- Spacer between the ankle frame and the sole plate of a robot's foot. The faces to be bridged are 15.9 mm apart.
- Datum: the foot's centre under the ankle; x across, y forward.
- Four M2 screws at ±8 mm both ways run from the ankle frame, 22 mm long in y, into threads in the 30 mm wide plate.
- On the plate stand two M4 button heads, 7.6 mm across and 2.2 mm high, at x = 7.5 and y = 0 and 15.
- A 4 mm sensor lead must pass through from back to front at mid-height, in rubber grommets made for 6 mm holes in a 1.5 mm wall.
- Load: 23 N of weight, and up to 2.3 N m of ankle torque about x.
- Two a year, inside a shoe.

Stock steel box tube of 22.2 × 15.9 mm has just the height needed, so the spacer is a 30 mm length of it, lying across the foot. It needs only sawing, drilling and zinc plating.

Its 1.5 mm wall suits the grommets: 6 mm holes in the front and back walls take the lead straight through. A solid block would need a long bore and weigh about three times as much.

The depth is limited by the front screw head, whose edge is at y = 11.2 mm. The tube ends at 11.1 mm, a gap of only 0.1 mm in plan, while the screw can shift by 0.25 mm in its 4.5 mm hole. They still clear, because the tube's lower edge is rounded to 2 mm: 0.5 mm above the plate, beside the head's rim, the tube is only at 10.4 mm, which leaves 0.8 mm, and higher up the head's dome draws back. The other head lies under the tube, so the lower wall has an 8.5 mm hole for it.

The ankle's torque pulls on the screws with 2.3 / 0.016 = 144 N, or 72 N each on two. They pass through 2.2 mm holes in both walls.

The model, in CadQuery:

```python
"""Foot riser."""

import cadquery as cq

clear = {2: 2.2, 2.5: 2.7, 3: 3.2, 4: 4.5, 5: 5.5}
grid = 8                        # from the middle to the M2 screws, both ways
square = [(x, y) for x in (-grid, grid) for y in (-grid, grid)]
riser_size, riser_wall, riser_r = (30, 22.225, 15.875), 1.5, 2
cell_pitch = 15
cell_x, toe_cell_y, heel_cell_y = 7.5, 0, 47                  # first M4 screw of each of the two load cells under the plate
lead_hole = 6
cell_screws = [(cell_x, toe_cell_y), (cell_x, toe_cell_y + cell_pitch), (-cell_x, heel_cell_y), (-cell_x, heel_cell_y - cell_pitch)]
riser_relief = 8.5

length, width, height = riser_size
bore = (
    cq.Workplane("XY")
    .box(length, width - 2 * riser_wall, height - 2 * riser_wall)
    .edges("|X")
    .fillet(riser_r - riser_wall)
)
screw_holes = cq.Workplane("XY").pushPoints(square).circle(clear[2] / 2).extrude(height, both=True)
# room for the head of the M4 screw at y = 0
relief = cq.Workplane("XY").pushPoints(cell_screws[:1]).circle(riser_relief / 2).extrude(-height)
lead = cq.Workplane("XZ").circle(lead_hole / 2).extrude(width, both=True)

riser = (
    cq.Workplane("XY")
    .box(length, width, height)
    .edges("|X")
    .fillet(riser_r)
    .cut(bore)
    .cut(screw_holes)
    .cut(relief)
    .cut(lead)
)

result = riser
```
